Inside the dry motor block of a pool robot, the pump motor hangs upright under a closed plastic roof. This part joins the two. Datum: the motor's axis and its upper face.

- Motor: 63 mm diameter, 1.1 kg, torque up to 0.2 N m. Four M4 threads, 8 mm deep, on a 40 mm circle at 45°. A centring boss of 21.9 mm stands 4 mm above the face and must enter the roof's bore by about 2 mm.
- Roof: four posts pointing down, 7 mm across, at 34 mm and 22 mm either side of the axis, cored for 3.5 mm thread-forming screws. They end level with the mouth of the roof's bore.
- Screws into the roof must be driven from below; above the motor there is no access once it hangs in place.
- Room: 44 mm either side of the axis in length, 34 mm in width.
- 20,000 a year.

The motor's own threads face the closed roof, where no screwdriver reaches. A flat plate solves that: it is screwed to the motor on the bench, and the pair is then screwed up to the posts. Those screws sit 40 mm from the axis, clear of the motor's 31.5 mm radius, so a driver passes beside it.

The load is small: 11 N of weight, and 0.2 N m, which is little more than 1 N a screw. Galvanised sheet of 2 mm is ample, and lets the boss stand 2 mm into the roof's bore, which then centres the shaft in its seals. The 22.1 mm hole clears the boss.

The plate measures 82 x 58 mm with 7 mm corners, which leaves metal round the outer 4 mm holes. Having no bends, it is pierced and blanked in two stations. The block stays dry, so the cut edges need no coating.

CAD program (build123d, mm):

```python
"""Pump carrier."""

from build123d import *

CLEAR = {2.9: 3.4, 3.5: 4.0, 4.2: 4.8}
SEAL_D = 22
PUMP_PCD = 40
CARRIER_T, CARRIER, CARRIER_R, CARRIER_SCREWS = 2, (82, 58), 7, [(x, y) for x in (-34, 34) for y in (-22, 22)]

with BuildPart() as carrier:
    with BuildSketch():
        RectangleRounded(*CARRIER, CARRIER_R)
        Circle(SEAL_D / 2 + 0.05, mode=Mode.SUBTRACT)
        with PolarLocations(PUMP_PCD / 2, 4, 45):
            Circle(4.5 / 2, mode=Mode.SUBTRACT)
        with Locations(CARRIER_SCREWS):
            Circle(CLEAR[3.5] / 2, mode=Mode.SUBTRACT)
    extrude(amount=CARRIER_T)

result = carrier.part
```
